The root of our rubber finger is a soft cup inside a rigid housing. Something has to press the cup's walls outward so that they seal, and still let air through to the finger.

Measured from the cup's floor: the cup is 22 mm square inside with 3.5 mm corners, and 10 mm deep. The housing's roof is at 11 mm. The rubber is 2.5 mm thick at two sides and 3 mm at the other two, with rigid walls behind it, and should be squeezed by 15 to 20%. It is that thick only in a collar, the top 2 mm of the cup, and in a 9 mm wide pad down the middle of each thicker side, one of them round the air hole. Elsewhere its outside is cut back by 1 mm.

Air comes in through a 4 mm hole in one of the thicker walls, 6 mm up. It leaves through an opening in the floor, 19 x 20 mm, that leads down into the finger. Pressure runs from -80 to +120 kPa.

A fitter pushes it in by hand and cannot see the air hole afterwards, so it must not matter which wall faces that hole. 1,200 a year.

If all four sides are alike, the fitter cannot turn it the wrong way. The insert is a square cup with a 3 mm port in each wall, 6 mm above its open end, so one port always meets the hole in the rubber. The open end must go in first, as it passes the air to the finger.

It is 23 mm square, 0.5 mm larger than the rubber cup on each side. That squeezes the collar by 20% at the 2.5 mm walls, and the collar and pads by 17% at the 3 mm walls. The rubber that is cut back moves out too, but stays 0.5 mm clear of the housing.

The height is 10.7 mm, which leaves 0.3 mm under the roof, so the root can slide into the housing with the insert already in it. A 1 mm chamfer round the lower edge leads it into the rubber.

Walls and top are 2.5 mm of 6061-T6, rigid against rubber. It is milled from bar, and a jig places the four ports.

CAD program (FreeCAD, mm):

```python
"""Air insert. A square cup with a port in each wall: it passes the air whichever way it is turned."""

import FreeCAD as App
import Part
from FreeCAD import Vector

module_w = 31
housing_h = 25
housing_wall = 2
port_z = 18
root_wall = 2.5
root_squeeze = 0.5
cup_z = 12
insert_wall, insert_corner, insert_lead, insert_port, insert_play = 2.5, 4, 1, 3, 0.3
pocket_w = module_w - 2 * housing_wall
pocket_z = housing_h - housing_wall
cup_w = pocket_w - 2 * root_wall
insert_w, insert_h = cup_w + 2 * root_squeeze, pocket_z - cup_z - insert_play


def rounded_box(w, h, r):
    box = Part.makeBox(w, w, h, Vector(-w / 2, -w / 2, 0))
    uprights = [e for e in box.Edges if abs(e.CenterOfMass.z - h / 2) < 0.001]
    return box.makeFillet(r, uprights)


air_insert = rounded_box(insert_w, insert_h, insert_corner)
air_insert = air_insert.makeChamfer(insert_lead, [e for e in air_insert.Edges if abs(e.CenterOfMass.z) < 0.001])
air_insert = air_insert.cut(rounded_box(insert_w - 2 * insert_wall, insert_h - insert_wall, insert_corner))
for axis in (Vector(1, 0, 0), Vector(0, 1, 0)):
    start = Vector(0, 0, port_z - cup_z) - axis * insert_w
    air_insert = air_insert.cut(Part.makeCylinder(insert_port / 2, 2 * insert_w, start, axis))

result = air_insert
Part.show(result)
```
